This is the inner end of a detachable left wing, where it meets the aircraft's body at x = 275 mm from the centreline. It ties skins, spar and locating pin together, and must be finished by x = 295, where the foam filling begins.

Stations count aft from the nose, z from the chord plane. The wing's outside has a chord of 255 mm from station 412, is 18.4 mm high and 12.2 deep at 30% chord, and tapers outwards; the skins are 0.8 mm thick.

Three things cross the joint face, all swept back by 22.8°:
- the carbon spar, 19.85 mm, at station 488.5, z = 2.5;
- an 8 mm steel pin at station 574.3, z = 1.5, which reaches 15.7 mm into the wing and must stop there;
- a 10 mm cable plug at station 548, z = 1.5, pulled out and pushed back by hand.

Lift reaches 190 N and acts about 10 mm ahead of the spar's axis. 40 a year.

The spar takes the bending; this rib has to stop the wing from twisting on it. The lift's offset gives 190 × 0.01 = 1.9 N m, and the pin, 79 mm from the spar, holds that with 24 N. Sintered PA12 is ample, and it gives the slanted bores without special tools.

The rib is a shallow tray, 20 mm deep: a 3 mm web at the joint face and a thin rim under the skins, which gives them a wide bond. Inside, the bosses are thick, and so is the tail: the rim is 1.4 mm at 30% chord but thickens behind it, and the last 55 mm before the trailing edge are solid, up to 14 mm thick. This solid end weighs about 9 g.

The spar's boss has 6 mm of wall, cut off where it meets the skin, and a 20.1 mm bore that leaves room for glue. The pin's bore is 8.1 mm and blind, so the pin bottoms in it and always sticks out by the same length. Sintering can leave this bore 0.2 mm tight, so it must be reamed to 8.1 mm, right down to its floor, before the pin is glued in. The plug gets a 13 mm opening, so that it and its slack lead slide back into the wing as the panel closes.

The part in build123d (millimetres):

```python
"""Root rib left."""

import math
from collections import namedtuple
from functools import cache
from build123d import *

UP, DOWN = 1, -1
BOND = 0.1
STUB = [(-60, 240, 685), (0, 210, 688), (60, 240, 685), (120, 303, 679), (170, 355, 674), (220, 386, 670), (275, 412, 667)]
SKIN_WALL = 0.8
SEAM_X, ROOT_LE, ROOT_CHORD = STUB[-1][0], STUB[-1][1], STUB[-1][2] - STUB[-1][1]
TIP_X, TIP_LE, TIP_CHORD = 1476, 947, 154
CREST, UPPER, LOWER, EDGE = 0.3, 0.072, 0.048, 0.004  # section, 12% thick, in parts of the chord
REFLEX = {UP: 0.45, DOWN: 0.05}
SPAR_Z = 2.5
SPAR_TUBES = [(19.85, 16, -278, 562), (15.7, 12, 452, 962), (11.7, 9, 872, 1292)]
FITTING_WIDTH = 20
FITTING_WEB = 3
PRINTED_SEAT = 0.25
DOWEL_D = 8
DOWEL_Z = 1.5
DOWEL_TO = 26
LOCK_X = 264
LOCK_STATION = 574
PLUG_STATION = 548
PLUG_ROOM = 13


def spot(x, station, z=0):
    return Vector(x, -station, z)


Foil = namedtuple("Foil", "front chord crest up low edge")


@cache
def planform(x):
    """Station of the leading edge, and the chord, of the right panel."""
    t = (x - SEAM_X) / (TIP_X - SEAM_X)
    return ROOT_LE + t * (TIP_LE - ROOT_LE), ROOT_CHORD + t * (TIP_CHORD - ROOT_CHORD)


@cache
def foil(front, chord, wall=0, up=UPPER, low=LOWER):
    """A wing section, or the room that lies wall inside it."""
    return Foil(front + wall, chord - 2 * wall, CREST * chord - wall, up * chord - wall, low * chord - wall, EDGE * chord + SKIN_WALL - wall)


def core_foil(front, chord, wall, up=UPPER, low=LOWER):
    """The room inside a thick wall; it ends short of the trailing edge."""
    return Foil(front + 2 * wall, 0.76 * chord, CREST * chord - 2 * wall, up * chord - wall, low * chord - wall, 0.5)


def foil_edges(plane, f, side):
    """One side of a section as edges, in the YZ plane of plane."""
    high, last, round_weights = f.up if side == UP else f.low, f.chord - f.edge, [1, math.sqrt(0.5), 1]
    at = lambda aft, z: plane.from_local_coords((0, -f.front - aft, side * z))
    fall = (1, 1, 1 - (1 + REFLEX[side]) / 6, 1 - (1 + REFLEX[side]) / 2, 0)
    return [Edge.make_bezier(at(0, 0), at(0, high), at(f.crest, high), weights=round_weights),
            Edge.make_bezier(*[at(f.crest + (last - f.crest) * k / 4, f.edge + (high - f.edge) * part) for k, part in enumerate(fall)]),
            Edge.make_bezier(at(last, f.edge), at(f.chord, f.edge), at(f.chord, 0), weights=round_weights)]


def foil_face(plane, f):
    return Face(Wire(foil_edges(plane, f, UP) + foil_edges(plane, f, DOWN)))


def spaced(first, last, count):
    return [first + (last - first) * k / (count - 1) for k in range(count)]


def round_bar(plane, diameter, first, last):
    return Solid.make_cylinder(diameter / 2, last - first, plane.offset(first))


def along(first, last):
    """A plane square to a spanwise line: x points forward, y up and z along the line."""
    way = (last - first).normalized()
    return Plane(first, x_dir=Vector(0, 0, 1).cross(way), z_dir=way)


def inside(plane, origin=(0, 0, 0), x=(1, 0, 0), z=(0, 0, 1)):
    """A plane given in the coordinates of another."""
    way = lambda v: plane.from_local_coords(tuple(v)) - plane.origin
    return Plane(plane.from_local_coords(tuple(origin)), x_dir=way(x), z_dir=way(z))


def chord_line(part, z=0):
    return along(spot(SEAM_X, ROOT_LE + part * ROOT_CHORD, z), spot(TIP_X, TIP_LE + part * TIP_CHORD, z))


def beside_spar(x, station, z):
    return Plane(spot(x, station, z), x_dir=SPAR.x_dir, z_dir=SPAR.z_dir)


SPAR = chord_line(CREST, SPAR_Z)
DOWEL = inside(beside_spar(LOCK_X, LOCK_STATION, DOWEL_Z), (DOWEL_D / 2, 0, 0))
PLUG = beside_spar(SEAM_X, PLUG_STATION, DOWEL_Z)


def root_fitting(plan, seam, back, wall, bosses):
    """A pocketed end rib: a web at the seam, a rim under the skin, and bosses."""
    way = math.copysign(1, back - seam)
    with BuildPart() as pocket:
        loft([foil_face(Plane((x, 0, 0)), core_foil(*plan(x), wall + 1.4)) for x in (seam + way * FITTING_WEB, back + way)])
        add(bosses, mode=Mode.SUBTRACT)
    with BuildPart() as rib:
        loft([foil_face(Plane((x, 0, 0)), foil(*plan(x), wall)) for x in spaced(seam, back, 3)])
        add(pocket.part, mode=Mode.SUBTRACT)
    return rib.part


@cache
def make_root_rib_right():
    bosses = [round_bar(SPAR, SPAR_TUBES[0][0] + 12, -10, 40), round_bar(DOWEL, DOWEL_D + 6, 0, 50), round_bar(PLUG, PLUG_ROOM + 3, -10, 40)]
    with BuildPart() as rib:
        add(root_fitting(planform, SEAM_X, SEAM_X + FITTING_WIDTH, SKIN_WALL + BOND, bosses))
        add([round_bar(SPAR, SPAR_TUBES[0][0] + PRINTED_SEAT, -10, 40), round_bar(DOWEL, DOWEL_D + 0.1, 0, DOWEL_TO), round_bar(PLUG, PLUG_ROOM, -10, 40)], mode=Mode.SUBTRACT)
    return rib.part


shape = make_root_rib_right()

with BuildPart() as piece:
    add(shape)
    mirror(about=Plane.YZ, mode=Mode.REPLACE)

result = piece.part
```
